- Two of these guide a moving tool plate and stop it from turning; 2,000 a year.
- Datum: the plate end, z toward the free end.
- The plate takes z = 0 to 3.2 in a 19.05 mm seat. A 3/8-16 screw on the axis reaches 19.5 mm into the end and draws it tight.
- Two plastic sleeves, bore 19.05 mm and 25.4 mm long, guide each one. Retracted, they cover z = 15.9 to 41.3 and 92.1 to 117.5. At full stroke both lie 25.4 mm further along.
- Play in the sleeves: 0.05 mm.
- Each carries 150 N sideways at z = -15.9. Bending there must stay below 0.04 mm at full stroke.
- Leave at least 25 mm beyond the rear sleeve at full stroke for a user's stop collar.
- Dust, splashes, no oiling. The plate end is pushed through the sleeves during assembly.

Bending sets the diameter. At full stroke the load acts 69.85 mm ahead of the front sleeve's centre. A 19.00 mm shaft bends 150 × 69.85² × 146.05 / (3 × 193,000 × 6,397) = 0.029 mm. A 5/8 in shaft would bend 0.06 mm. Stress is low: 150 × 69.85 / 673 = 16 MPa.

Plastic sleeves don't need a hardened shaft, so I use 303 stainless, which resists splashes and taps easily. The bar is faced, chamfered and tapped in a collet, then ground centreless and polished to hold the 0.05 mm play.

The length is 171.45 mm. The rear sleeve ends at z = 142.9 at full stroke, which leaves 28.6 mm for a collar.

The thread is 23 mm deep in a 28 mm drilled hole, so the screw can't bottom. Both ends have 0.8 mm chamfers; the one at the plate end leads the shaft through the sleeves and into the plate.

The part in CadQuery (millimetres):

```python
"""Guide shaft. Origin: the tapped end."""

from math import radians, tan
import cadquery as cq

IN = 25.4
EDGE = 0.4  # broken edges
DRILL_POINT = 140
SHAFT_THREAD = (3 / 8 * IN, IN / 16, 5 / 16 * IN)  # 3/8-16 UNC
GAP = 0.5 * IN  # plate to block, retracted
BLOCK_L = 4 * IN
SLEEVE_ID = 3 / 4 * IN
SHAFT_PLAY = 0.05  # in the pressed sleeve
SHAFT_D = SLEEVE_ID - SHAFT_PLAY
SHAFT_TAIL = 2.125 * IN  # behind the block, retracted
SHAFT_SEAT = 0.125 * IN  # depth of its seat in the plate
SHAFT_L = SHAFT_SEAT + GAP + BLOCK_L + SHAFT_TAIL
SHAFT_CHAMFER = 0.8
SHAFT_TAP_DEPTH, SHAFT_DRILL_DEPTH = 23, 28


def half_section(points):
    """The (radius, z) outline of a round piece, to revolve about Z."""
    return cq.Workplane("XZ").polyline(points).close()


major, _, drill = SHAFT_THREAD
point = drill / 2 / tan(radians(DRILL_POINT / 2))
bore = half_section([
    (0, 0), (major / 2 + EDGE, 0), (major / 2, EDGE), (major / 2, SHAFT_TAP_DEPTH),
    (drill / 2, SHAFT_TAP_DEPTH), (drill / 2, SHAFT_DRILL_DEPTH), (0, SHAFT_DRILL_DEPTH + point),
]).revolve(360, (0, 0, 0), (0, 1, 0))

shaft = (
    cq.Workplane("XY")
    .circle(SHAFT_D / 2)
    .extrude(SHAFT_L)
    .edges("%CIRCLE")
    .chamfer(SHAFT_CHAMFER)
    .cut(bore)
)

result = shaft
```
